A robot arm turns about an upright shoulder axis and needs a fixed mark under it for setting its encoder's zero. The fitter puts a 5 mm pin into the rim of the fixed flange below and swings the arm by hand until your part touches the pin.

Datum: the arm's flat underside and the shoulder axis. The arm has an M8 thread, 14 mm deep, 88 mm from the axis. The pin points straight out from the flange's rim, its centre line 14 mm below the arm's underside. The rim has a radius of 73 mm and must pass your part freely.

The force is a hand's push. The contact angle is measured once at the works, so the part must not loosen or wear. It is in plain view, in a dry hall. 100 a year.

A turned stud does this in one piece: M8 thread, shoulder and contact face. I use 303 stainless because it turns easily and needs no coating that the pin could wear through.

The head is 15 mm across and 15 mm long. It reaches 1 mm past the pin's centre line, so the pin's widest line still meets the full side, and it clears the flange rim by 88 − 7.5 − 73 = 7.5 mm. The thread ends 12 mm up in the 14 mm hole. A 6.2 mm undercut, 2.5 mm wide, lets the shoulder seat flat on the arm.

The lower 9 mm carries a hexagon of 13 mm for a spanner. The pin touches this hexagon, whose side lies 6.5 to 7.5 mm from the stud's centre depending on how it tightens. That is up to 0.65° at the arm, so the angle must be measured again if the stud is ever turned. Medium threadlocker on the M8 thread keeps it from working loose.

The part in build123d (millimetres):

```python
"""Stop stud. Origin: on the stud's own axis, 88 mm from the shoulder axis, level with the arm's underside; the thread points up."""

import math
from build123d import *

STUD_D = 15
STUD_H = 15
STUD_THREAD = (8, 12)
STUD_FLATS = 13
STUD_FLATS_H = 9
STUD_RELIEF = (6.2, 2.5)  # undercut: diameter, width


def broken(corners):
    """A turned outline (r, z); a third number is that corner's chamfer."""
    points = []
    for k, corner in enumerate(corners):
        if len(corner) == 2:
            points.append(corner)
            continue
        for other in (corners[k - 1], corners[(k + 1) % len(corners)]):
            share = corner[2] / math.dist(corner[:2], other[:2])
            points.append((corner[0] + (other[0] - corner[0]) * share, corner[1] + (other[1] - corner[1]) * share))
    return points


def outline(points, plane=Plane.XZ):
    with BuildSketch(plane) as sketch:
        with BuildLine():
            Polyline(*points, close=True)
        make_face()
    return sketch.sketch


STUD = [(0, -STUD_H), (STUD_D / 2, -STUD_H, 1), (STUD_D / 2, 0), (STUD_RELIEF[0] / 2, 0), (STUD_RELIEF[0] / 2, STUD_RELIEF[1]),
        (STUD_THREAD[0] / 2, STUD_RELIEF[1]), (STUD_THREAD[0] / 2, STUD_THREAD[1], 0.9), (0, STUD_THREAD[1])]


def stud_head_plan():
    with BuildSketch() as plan:
        RegularPolygon(STUD_FLATS / 2, 6, major_radius=False)
    return plan.sketch


with BuildPart() as stud:
    revolve(outline(broken(STUD)), Axis.Z)
    with BuildSketch(Plane.XY.offset(-STUD_H)):
        Circle(STUD_D)
        add(stud_head_plan(), mode=Mode.SUBTRACT)
    extrude(amount=STUD_FLATS_H, mode=Mode.SUBTRACT)

result = stud.part
```
